Two of these per machine, 1,000 a year, carry the hip pivot of a leg exerciser out over a mattress too soft to help. Measured from the part's outer end, the first 10 mm sit in a 12.1 mm socket of a mild steel fork; the part then slides in a sleeve of 12.2 mm bore and 40 mm length, whose mouth lies 55 mm from that end at the shortest setting and 315 mm at the longest, in steps of 10 mm. An M5 clamp screw with a 90° cone, flat at 2.2 mm diameter, presses from above 10 mm behind the mouth and must hold each step positively, while in normal use 50 N m of bending acts at the mouth. Hands touch the part, and it is wiped with disinfectant.

The sleeve sets the diameter at 12 mm, so strength has to come from the steel. A solid 12 mm bar has a modulus of 170 mm³, and 50 N m gives 295 MPa, or about 325 MPa where the sleeve's mouth halves a dimple. Mild steel would yield; 42CrMo4 bought quenched and tempered yields at about 900 MPa.

The rod is 350 mm long, so 35 mm stays in the sleeve at the longest setting. Both ends are turned with 0.5 mm chamfers.

A row of 28 dimples at 10 mm pitch runs along the top, from 55 to 325 mm. Each is a 90° countersink 4 mm wide with a 2 mm pilot hole, so the screw's cone bears on its flanks and not on its tip. Clamp and mouth are one pitch apart: when a dimple is halved by the mouth, the next one is under the screw. The rod is preheated for welding to the fork, then chrome plated. Steel this strong, 1,100 MPa or more in tension, can take up hydrogen in the plating bath and crack later under load, so the rod is baked at 190 to 220 °C for 12 hours, starting within 4 hours of plating.

CAD program (build123d, mm):

```python
"""Hip rod. Its outer end lies on z = 0, and its top faces +X."""

import math
from build123d import *

LOW = (Align.CENTER, Align.CENTER, Align.MIN)
LEAD_IN = 0.5
TRAY_Z = 10
INCLINE, SCREW_Z = 2, 44
CARRIAGE_X = 519
TONGUE_Z = 16
UPRIGHT_L = 176
CALF_L = 400
CALF_RISE = 20
KNEE_ANGLE = 36
THIGH_BEND = 246
REACH_RANGE = (-20, 240)
DIMPLE_D, DIMPLE_PILOT, DIMPLE_DEPTH, DIMPLE_PITCH = 4, 2, 1.3, 10
SIDE_D, HIP_ROD_D = 16, 12
HIP_ROD_L = 350
SIDE_Z = TRAY_Z + SIDE_D / 2
SIDE_SLEEVE_X = 6
SIDE_KNOB = 10
HIP_RISE = 14  # of the pivot over the hip rods
FORK_L = 28
FORK_SOCKET = 10
DRIVE = Location((0, 0, SCREW_Z), (0, -INCLINE, 0))
CARRIAGE = DRIVE * Pos(CARRIAGE_X, 0, 0)
BOSS = CARRIAGE * Pos(0, 0, TONGUE_Z)
ANKLE = BOSS * Pos(0, 0, UPRIGHT_L)
CALF = Pos(ANKLE.position + Vector(-CALF_L, 0, CALF_RISE))
THIGH = CALF * Rot(0, -KNEE_ANGLE, 0)
BEND = (THIGH * Pos(-THIGH_BEND, 0, 0)).position
HIP = Pos(BEND.X, 0, SIDE_Z + HIP_RISE)


def turned(points):
    """The solid of an (r, z) outline about Z."""
    return Solid.revolve(Face(Wire.make_polygon([(r, 0, z) for r, z in points])), 360, Axis.Z)


def make_rod(d, length):
    with BuildPart() as rod:
        Cylinder(d / 2, length, align=LOW)
        chamfer(rod.edges().filter_by(GeomType.CIRCLE), LEAD_IN)
    return rod.part


def settings(low, high, knob):
    """A dimple for each setting, and those that then show at the sleeve's mouth."""
    return range(math.ceil(low / DIMPLE_PITCH) * DIMPLE_PITCH - knob, high + 1, DIMPLE_PITCH)


def dimple(depth):
    """The room of a countersunk pilot hole down from z = 0."""
    r, pilot = DIMPLE_D / 2, DIMPLE_PILOT / 2
    return turned([(0, 1), (r + 1, 1), (pilot, pilot - r), (pilot, -depth), (0, -depth - 0.6 * pilot)])


HIP_ROD_FROM = HIP.position.X + FORK_L - FORK_SOCKET
HIP_DIMPLES = [Location((HIP_ROD_D / 2, 0, SIDE_SLEEVE_X + SIDE_KNOB - HIP_ROD_FROM + reach), (0, 90, 0)) for reach in settings(*REACH_RANGE, SIDE_KNOB)]

with BuildPart() as rod:
    add(make_rod(HIP_ROD_D, HIP_ROD_L))
    with Locations(*HIP_DIMPLES):
        add(dimple(DIMPLE_DEPTH), mode=Mode.SUBTRACT)

result = rod.part
```
